To measure airflow, a mobile fume extractor compares the pressure in its suction chamber with that in the 52 mm eye of one blower, and this part brings the eye's pressure out to a sensor hose. Heights are from the underside of the 1.9 mm plate above the blower: the blower's inlet face, where the eye's rounded lip is still 61 mm wide, is 7 mm below, its shaft end, turning at 22,000 rpm, 21 mm below, and a sheet-steel guard over the inlet reaches 52 mm above, with a 4.2 mm hole on the blower's axis. A second 4.2 mm hole goes through the plate 108 mm from that axis, and under it a silicone hose of 3 mm bore must push on and grip. The blower draws 400 m³/h of clean, dry air; one probe a machine, 300 a year.

Air enters the eye at 0.111 m³/s / 0.00212 m² = 52 m/s, so its pressure falls by ½ × 1.2 × 52² = 1.6 kPa in the narrowest part. The tube ends at the inlet face, where the lip is 61 mm wide: there the air averages 0.111 / 0.00292 = 38 m/s, and the fall is ½ × 1.2 × 38² = 0.9 kPa at most, as the air is slower on the axis. That is still enough to measure, but the reading must be calibrated against a known flow, not worked out from the eye's area. A 4 mm brass tube with a 0.5 mm wall picks this up and covers under 1% of the eye.

The tube is bent twice into a U with parallel legs, so it drops through both holes in one move from above. One leg ends level with the blower's inlet face, 14 mm clear of the spinning shaft. Its mouth faces downstream, so the air doesn't blow into it. The other leg stands 13 mm below the plate, and the 3 mm hose stretches by a third to grip it.

The cross-piece runs 70 mm above the plate's underside, 16 mm clear of the guard. The bends have a 12 mm radius, three times the tube's diameter. Brass can be soldered where the tube passes guard and plate, which holds it still in the fast air.

The part in build123d (millimetres):

```python
"""Throat probe. Takes the pressure in the middle blower's eye, and leads it over the guard to the underside of the plate."""

from build123d import *

GAP = 7  # from the plate's underside down to the blower's inlet face
GUARD_H = 50
BARB_D = 4
BARB_L = 9
TAP_HEX_H = 4
PROBE_SPAN, PROBE_H, PROBE_R, PROBE_WALL = 108, GUARD_H + 20, 12, 0.5

with BuildPart() as part:
    with BuildLine(Plane.XZ):
        FilletPolyline((0, -GAP), (0, PROBE_H), (PROBE_SPAN, PROBE_H), (PROBE_SPAN, -TAP_HEX_H - BARB_L), radius=PROBE_R)
    with BuildSketch(Plane.XY.offset(-GAP)):
        Circle(BARB_D / 2)
        Circle(BARB_D / 2 - PROBE_WALL, mode=Mode.SUBTRACT)
    sweep()

result = part.part
```
